Needed: 12,000 a year, four to a pump. Each is a non-return valve in a hand pump for diesel, paraffin and water, hung on a pin over a window.

Measured from the pin's axis:
- Pin Ø5, in ears 29 mm apart, which reach 6 mm in front of the axis and 5.5 mm above it
- Flat seat 5 mm below the axis, running from at least 13 mm behind it to 40.5 mm in front
- Window 24 mm long and 52 mm wide, centred 23 mm out, corners R6
- Above a shut flap, a moving part passes 6.5 mm over the axis; toward the rear it comes lower, to 4.8 mm at 10 mm behind the axis
- It must close by its own weight on seats that lean up to 55°, and never fall over backwards; nothing outside it limits its lift
- Back pressure 2 bar, about 250 N over the window
- It must find its seat without hand fitting

At 12,000 a year a hot-stamping die is worth having, so the flap is stamped in brass CW617N. Only the sealing face is milled and the hinge drilled.

The plate is 5 mm thick and 60 mm wide, and overlaps the window by about 3 mm all round. Across the 24 mm span, 2 bar bends it by only 0.2 × 24² / 8 / (5² / 6) = 3.5 MPa; the thickness also gives it weight to fall shut.

A heel reaches 10 mm behind the pin. At 30° its edge has dropped 10 × sin 30° = 5 mm and meets the seat. On a seat leaning 55°, the open flap stands at 85° and still falls back.

The hinge hole is 5.6 mm on a 5 mm pin. That looseness lets the face lie flat on its seat. The knuckle is 27.8 mm long at the hole and has 1.2 mm of end play between the ears, and its top stays 2 mm under the passing part. The heel's end clears that part by 0.7 mm, or 0.5 mm with the pin's slack taken up.

The model, in OpenSCAD:

```openscad
// Flap.

$fn = 96;

hinge_h = 5;
hinge_d = 5;
hinge_play = 0.6;
flap_from = 8;
flap_l = 39;
flap_w = 60;
knuckle_w = 27.5;
knuckle_r = 4.5;
heel_t = 4;
lift = 30;
heel_l = hinge_h / sin(lift);  // the heel meets the seat at full lift
draft = 4;

// Centred block with sharp corners, narrowing upwards from z = 0
module drafted_block(l, w, h) {
    inset = h * tan(draft);
    linear_extrude(height = h, scale = [1 - 2 * inset / l, 1 - 2 * inset / w])
        square([l, w], center = true);
}

// The same with its upright edges rounded to r at z = 0
module drafted_round_block(l, w, h, r) {
    hull()
        for (x = [-1, 1], y = [-1, 1])
            translate([x * (l / 2 - r), y * (w / 2 - r), 0])
                cylinder(h = h, r1 = r, r2 = r - h * tan(draft));
}

module plate() {
    translate([(flap_from + flap_l) / 2, 0, 0])
        mirror([0, 0, 1])
            drafted_round_block(flap_l - flap_from, flap_w, hinge_h, 7);
}

module neck() {
    translate([1 + flap_from / 2, 0, 0])
        mirror([0, 0, 1])
            drafted_block(flap_from, knuckle_w - 1, hinge_h);
}

module heel() {
    translate([-heel_l / 2, 0, 0])
        drafted_round_block(heel_l, knuckle_w - 1, heel_t, 2);
}

// Half section of the knuckle; the sloping ends run on past the axis
// so that only the outer corners are rounded
module section() {
    end = knuckle_w / 2;
    intersection() {
        offset(r = 0.5) offset(delta = -0.5)
            polygon([
                [-knuckle_r, -end - 0.8],
                [knuckle_r, -end],
                [knuckle_r, end],
                [-knuckle_r, end + 0.8]
            ]);
        translate([0, -knuckle_w])
            square([2 * knuckle_r, 2 * knuckle_w]);
    }
}

module knuckle() {
    rotate([-90, 0, 0])
        rotate_extrude()
            section();
}

// About the hinge axis y, parted on z = 0: the plate lies below it and the heel above.
module flap_forging() {
    union() {
        plate();
        neck();
        knuckle();
        heel();
    }
}

// Loose on its pin, so that it finds its seat
module pin_hole() {
    rotate([-90, 0, 0])
        cylinder(h = 2 * knuckle_w, d = hinge_d + hinge_play, center = true);
}

difference() {
    flap_forging();
    pin_hole();
}
```
